Two of these sit at the back of each robot vacuum, 100,000 a year, and take 19 V at up to 1 A from the dock.

Datum is the end face of a 4.8 mm screw boss that points down inside the shell. The boss takes a 2.2 mm tapping screw. The shell's outer rear face is 7 mm behind the screw's axis at its lower edge, 3 mm below the datum, and leans forward by 0.6° as it rises. A notch in that wall, 14.5 mm wide, is open from 1 mm above the boss's face to 3 mm below it.

Outside, the dock's sprung contact, 6 mm wide, presses forward on ours between 1.5 and 5.5 mm above the datum. The robot may park 3 mm off to either side. There is free height up to 11 mm above the datum.

Inside, a lead arrives from the front. The contact is touched by hands and dust, and meets the dock several times a day.

An L-shaped strip does the whole job: its foot lies under the boss, passes out through the notch, and turns up along the rear face. Phosphor bronze conducts well and stays springy. It is stamped from 0.38 mm strip, bent at an inside radius of 1.2 mm, and gold-plated against tarnish.

At 14 mm wide it fits the notch, and it leaves 4 mm on each side of the dock's 6 mm contact, more than the 3 mm asked. The upright ends 8 mm above the datum, past the highest touching point. Square top corners, in 0.38 mm strip that stands free of the wall, could scratch a finger or catch a cloth. Both are therefore rounded to a radius of 2 mm, which begins 6 mm above the datum and so takes nothing from the touching face, and all edges are deburred before plating.

It stands about 0.4 mm off the shell, so a hard push lays it on the wall before it bends far. The foot has a 2.5 mm screw hole and runs on 4.5 mm past the hole's centre, which leaves an end for the lead.

CAD program (OpenSCAD, mm):

```openscad
/*
Charge contact, drawn midway between its two places on the robot, which lie at x = 20 and -20: z points up, and y to the rear.

The boss's end face, which is the datum, lies at z = 69, and the screw's axis at x = 0, y = 158.5.
*/

$fn = 96;
eps = 0.1;

SMALL_PASS_D = 2.5;
REAR_FLAT_Y = 165.5;  // facet that meets the dock
TOP_Z = 78;
CONTACT_Z = 69;
CONTACT_T = 0.38;
CONTACT_W = 14;
CONTACT_SCREW_Y = 158.5;

CONTACT_BEND_R = 1.2;
CONTACT_CORNER_R = 2;  // of the free top corners, which hands touch; all edges are deburred as well
CONTACT_PATH = [
    [CONTACT_SCREW_Y - 4.5, CONTACT_Z - CONTACT_T / 2],
    [REAR_FLAT_Y + 0.5, CONTACT_Z - CONTACT_T / 2],
    [REAR_FLAT_Y + 0.5, TOP_Z - 1]
];

function arc(c, r, a, b, n = 24) =
    [for (i = [0:n]) let (t = a + (b - a) * i / n) c + r * [cos(t), sin(t)]];

// The bent strip from the side, as [y, z]; it runs past the top by eps
module side_profile() {
    front = CONTACT_PATH[0][0];
    heel = CONTACT_PATH[1];
    top = CONTACT_PATH[2][1] + eps;
    h = CONTACT_T / 2;
    bend = heel + (CONTACT_BEND_R + h) * [-1, 1];

    polygon(concat(
        [[front, heel[1] - h]],
        arc(bend, CONTACT_BEND_R + CONTACT_T, -90, 0),
        [[heel[0] + h, top], [heel[0] - h, top]],
        arc(bend, CONTACT_BEND_R, 0, -90),
        [[front, heel[1] + h]]
    ));
}

// The outline from the front, as [x, z], with the top corners rounded
module front_outline() {
    hull() {
        translate([-CONTACT_W / 2, CONTACT_Z - 1])
            square([CONTACT_W, 1]);
        for (side = [-1, 1])
            translate([side * (CONTACT_W / 2 - CONTACT_CORNER_R), CONTACT_PATH[2][1] - CONTACT_CORNER_R])
                circle(CONTACT_CORNER_R);
    }
}

difference() {
    intersection() {
        rotate([90, 0, 90])
            linear_extrude(CONTACT_W + 2 * eps, center = true)
                side_profile();
        translate([0, CONTACT_PATH[1][0] + 1, 0])
            rotate([90, 0, 0])
                linear_extrude(CONTACT_PATH[1][0] - CONTACT_PATH[0][0] + 2)
                    front_outline();
    }
    translate([0, CONTACT_SCREW_Y, CONTACT_PATH[0][1] - 1])
        cylinder(d = SMALL_PASS_D, h = 2);
}
```
